A feeder's chains are tightened by sliding two drive units along the arms of its frame: a worm reducer on one arm, an idler on another. Each unit stands on a base. I want one design for both, so 120 a year.

- **Arm:** a flat steel top with four slots, 11 mm wide and 50 mm long, running along it. Their centres are 160 mm apart along the arm and 110 mm across. M10 bolts go through them into threaded plates below.
- **Reducer:** stands on a 110 mm tube and is held by four M8 screws from below, on an 85 mm circle, at 45 degrees to the arm.
- **Idler:** a post with a 50 mm foot and one M12 thread in its centre, also screwed from below.
- **Room:** a chain hood leaves 214 mm across the arm.

The base has to slide flat on the arm. At worst the chains tip the idler's post with 254 N m. The hall is dry, and caps never touch this part.

Two units, one base: both hole patterns go into the same plate, and the set that isn't used does no harm. It is laser-cut from S235, drilled, countersunk and zinc plated. Plating is enough here, as no cap touches it.

All screws for the units come from below, and the plate must slide on the arm, so their heads are sunk. The M12 head decides the thickness. Its countersink is 6.7 mm deep, and 12 mm plate leaves 5.3 mm above it.

Four plain 11 mm holes, 160 x 110 mm apart, take the M10 bolts. The adjustment is in the arm's slots, so the plate needs none. Even across the narrower spacing, the tipping moment gives only 254/0.11 = 2.3 kN on a pair of bolts.

The outline is 200 x 170 mm with 8 mm corners. That leaves 20 mm from the bolts to the ends and 30 mm to the sides, and 22 mm between each side and the hood.

CAD program (build123d, mm):

```python
"""Mounting plate. One pattern for both the reducer and the idler."""

import math
from build123d import *

MOUNT = 200
MOUNT_T = 12
MOUNT_BOLTS = [(x, y) for x in (-80, 80) for y in (-55, 55)]
WORM_CIRCLE = 85
Z = Vector(0, 0, 1)
LOW = (Align.CENTER, Align.CENTER, Align.MIN)
CLEAR = {4: 4.5, 5: 5.5, 6: 6.6, 8: 9, 10: 11, 12: 13.5, 16: 17.5, 20: 22}


def sin(a):
    return math.sin(math.radians(a))


def cos(a):
    return math.cos(math.radians(a))


def tan(a):
    return math.tan(math.radians(a))


def polar(r, a, z=0):
    return Vector(r * cos(a), r * sin(a), z)


def circle_of(r, count, z=0, start=0):
    return [polar(r, start + 360 * k / count, z) for k in range(count)]


def on(at, way=Z):
    """A place at a point, with its z along way."""
    return Location(Plane(origin=Vector(at), z_dir=Vector(way)))


def rounded(points):
    """Start, middle and end of the arc at each corner (x, y) or (x, y, radius)."""
    corners = []
    for before, here, after in zip(points[-1:] + points[:-1], points, points[1:] + points[:1]):
        p, r = Vector(*here[:2]), here[2] if len(here) > 2 else 0
        a, b = (Vector(*before[:2]) - p).normalized(), (Vector(*after[:2]) - p).normalized()
        half = a.get_angle(b) / 2
        corners.append((p + a * (r / tan(half)), p + (a + b).normalized() * (r / sin(half) - r), p + b * (r / tan(half))) if r else (p, p, p))
    return corners


def outline(points):
    """A face from corners (x, y) or (x, y, radius)."""
    corners, edges = rounded(points), []
    for (start, middle, end), following in zip(corners, corners[1:] + corners[:1]):
        if start != end:
            edges.append(Edge.make_three_point_arc(start, middle, end))
        if (following[0] - end).length > 1e-6:
            edges.append(Edge.make_line(end, following[0]))
    face = Face(Wire(edges))
    return face if face.normal_at().Z > 0 else -face


def boss(points, d, way, length, mode=Mode.ADD):
    """Adds rounds that start at points and run along way."""
    with Locations(*[on(p, way) for p in points]):
        Cylinder(d / 2, length, align=LOW, mode=mode)


def drill(points, d, way, depth):
    boss(points, d, way, depth, Mode.SUBTRACT)


def countersink(points, d, way, depth):
    """Holes for ISO 10642 screws."""
    drill(points, CLEAR[d], way, depth)
    with Locations(*[on(p, way) for p in points]):
        Cone(1.12 * d, d / 2, 0.62 * d, align=LOW, mode=Mode.SUBTRACT)


def prism(face, plane, start, end, mode=Mode.ADD):
    """Extrudes a face, drawn on a plane, between two distances from it."""
    extrude(plane.offset(start) * face, end - start, dir=plane.z_dir, mode=mode)


def rectangle(w, h, r=0, at=(0, 0)):
    return outline([(at[0] + x * w / 2, at[1] + y * h / 2, r) for x, y in ((-1, -1), (1, -1), (1, 1), (-1, 1))])


with BuildPart() as plate:
    prism(rectangle(MOUNT, MOUNT - 30, 8), Plane.XY, 0, MOUNT_T)
    drill([(*p, 0) for p in MOUNT_BOLTS], CLEAR[10], Z, MOUNT_T)
    countersink(circle_of(WORM_CIRCLE / 2, 4, 0, 45), 8, Z, MOUNT_T)
    countersink([(0, 0, 0)], 12, Z, MOUNT_T)

result = plate.part
```
